Job: keep rain off the battery of a glass lifter and come off quickly when the battery is changed.

The part closes an open steel tray that is screwed to the lifter's frame. Positions: x from the tray's middle, y outward from the frame's face, z up from the glass.

- The tray is 205 mm wide and reaches from y = 0 to 116.5. Its walls end at z = 103.
- Each end wall has an M5 nut, flush outside, at y = 59.5, z = 93.
- The tray's front has two plugged tool holes at z = 60, 15 mm across with their plugs. They must stay in reach with the part fitted.
- A lift bar swings overhead: nothing may stand above z = 140.
- The frame behind the tray reaches only to z = 85. The lifter also holds panes upright, and the tray's back can then face up.
- Folded and coated trays vary by some tenths of a millimetre.
- 200 needed a year.

The job needs a shallow cap, which folds easily from one sheet: 1.5 mm DC01, laser cut, bent and powder coated. Front, ends and a lip at the back are bent down from the roof, with reliefs at the four corners. Without the lip, a 1.5 mm slot stays open above the frame between the back wall's edge and the roof, and rain falls into it when the back faces up. The lip hangs behind that wall and is as wide as the front: inner face at y = -1, outer face at y = -2.5, lower edge at z = 90. It covers the top 13 mm of the wall and stays 5 mm above the frame.

Outside it is 210 × 121.5 mm. After the sheet's thickness that leaves 1 mm of play at each end, at the front and at the back, enough for trays that vary. The screws take up the play by springing the ends inward. The roof's top is at z = 106, so its underside clears the tray's walls by 1.5 mm.

The skirt ends at z = 84. That is 9 mm below the screws, and well above the tool holes, whose plugs reach z = 67.5. On all four sides, rain runs off outside the tray's walls.

Two 6 mm holes, one in each end, take M5 screws with room for scatter. These two screws are all that hold the lid, so it comes off quickly.

The model, in build123d:

```python
"""Battery lid."""

from collections import namedtuple
from math import atan2, pi, tan
from build123d import *

DOWN = (0, 0, -1)
SOUTH = (0, -1, 0)
SIDES = (1, -1)
WELD_GAP = 0.2
Case = namedtuple("Case", "width depth top crest eave skirt turn off")
SHEET = 1.5
BEND_R = 1.5
BOX_LOW = 13
BEND_OUT = BEND_R + SHEET
BATTERY_BOX = Case(210, 119, 106, None, None, 84, 90, 0)
LIP_SCREW_AT = 40
LIP_SCREW_Z = 25.5
SHEET_PLAY = 1
BACK_LIP_LOW = 90  # the frame behind the tray reaches to 85


def outline(corners, plane=Plane.XY):
    """A sketch through corners (x, y) or (x, y, radius)."""
    with BuildSketch(plane) as sketch:
        Polygon(*[c[:2] for c in corners], align=None)
        for x, y, radius in (c for c in corners if len(c) == 3):
            fillet(sketch.vertices().sort_by_distance((x, y, 0))[0], radius)
    return sketch.sketch


def slab(length, width, low, high, radius=0, at=(0, 0), plane=Plane.XY, mode=Mode.ADD):
    with BuildSketch(plane.offset(low)) as sketch:
        with Locations(at):
            RectangleRounded(length, width, radius) if radius else Rectangle(length, width)
    extrude(sketch.sketch, high - low, mode=mode)


def pierce(plane, d, spots):
    """Round holes through the sheet that lies at a plane."""
    with BuildSketch(plane) as sketch:
        with Locations(*spots):
            Circle(d / 2)
    extrude(sketch.sketch, 2 * SHEET, both=True, mode=Mode.SUBTRACT)


def fold(root, out, up, width, wall):
    """A square bend of a width that starts at root on the sheet's outer face, and the wall that stands on it."""
    root, out, up = Vector(root), Vector(out), Vector(up)
    with BuildSketch(Plane(root, out, out.cross(up))) as bend:
        with Locations((0, BEND_OUT)):
            Circle(BEND_OUT)
            Circle(BEND_R, mode=Mode.SUBTRACT)
        Rectangle(BEND_OUT, BEND_OUT, align=Align.MIN, mode=Mode.INTERSECT)
    extrude(bend.sketch, width / 2, both=True)
    extrude(outline(wall, Plane(root + out * BEND_R, up.cross(out), out)), SHEET, dir=out)


def end_screw(case):
    """y and z of the screw in each end of a cover."""
    return (case.depth - 36, 53) if case.skirt == BOX_LOW else (case.depth / 2, case.skirt + 9)


def wall_plane(y):
    """The plane of a box's back or front wall, with x and z as its axes."""
    return Plane.XZ.offset(-y)


def cover(case):
    """Roof and front in one sweep, and two ends folded down from the roof."""
    half, t = case.width / 2, SHEET
    if case.crest:
        pitch = atan2(case.top - case.eave, case.depth - case.crest)
        outer = [(case.crest, case.top), (case.depth, case.eave)]
        inner = [(case.crest - t * tan(pitch / 2), case.top - t), (case.depth - t, case.eave - t * tan(pi / 4 - pitch / 2))]
        end = [(inner[0][0] + BEND_R / tan(pitch), case.top - BEND_OUT), inner[1]]
    else:
        pitch, outer, inner = pi / 2, [(case.depth, case.top)], [(case.depth - t, case.top - t)]
        end = [(case.depth - t, case.top - BEND_OUT)]
    flat = outer[0][0] - BEND_OUT * tan(pitch / 2)
    section = [(flat - 1, case.top), *[(*p, BEND_OUT) for p in outer], (case.depth, case.skirt), (case.depth - t, case.skirt),
               *[(*p, BEND_R) for p in inner[::-1]], (flat - 1, case.top - t)]
    extrude(outline(section, Plane.YZ), half - t - WELD_GAP, both=True)
    for s in SIDES:  # corner reliefs
        if case.crest:
            slab(2 * BEND_OUT, 2, case.top - t, case.top, at=(s * half, flat - 1), mode=Mode.SUBTRACT)
        else:
            slab(2 * (BEND_OUT + t), 3 * BEND_OUT, case.top - BEND_OUT, case.top, at=(s * half, flat), mode=Mode.SUBTRACT)
    slab(2 * (half - BEND_OUT), flat, case.top - t, case.top, at=(0, flat / 2))
    middle = (flat - 2) / 2
    for s in SIDES:
        wall = [(0, case.top - BEND_OUT), *end, (case.depth - t, case.skirt), (0, case.skirt)]
        fold((s * (half - BEND_OUT), middle, case.top), (s, 0, 0), DOWN, 2 * middle, [(s * (middle - y), case.top - z) for y, z in wall])
        pierce(Plane.YZ.offset(s * half), 6, [end_screw(case)])
    if case.skirt == BOX_LOW:
        pierce(wall_plane(case.depth), 6, [(s * LIP_SCREW_AT, LIP_SCREW_Z) for s in SIDES])


def back_lip(case):
    """A lip folded down from the roof behind the tray's back wall, whose outer face is at y = 0."""
    half, start = case.width / 2, BEND_R - SHEET_PLAY
    wide, high = half - SHEET - WELD_GAP, case.top - BACK_LIP_LOW
    slab(case.width, 2 * start, case.top - BEND_OUT, case.top, mode=Mode.SUBTRACT)  # the roof ends where the bend starts
    for s in SIDES:  # corner reliefs
        slab(2 * BEND_OUT, 2 * (start + 2), case.top - BEND_OUT, case.top, at=(s * half, 0), mode=Mode.SUBTRACT)
    fold((0, start, case.top), SOUTH, DOWN, 2 * (half - BEND_OUT), [(-wide, BEND_OUT), (wide, BEND_OUT), (wide, high), (-wide, high)])


case = BATTERY_BOX

with BuildPart() as part:
    cover(case)
    back_lip(case)

result = part.part
```
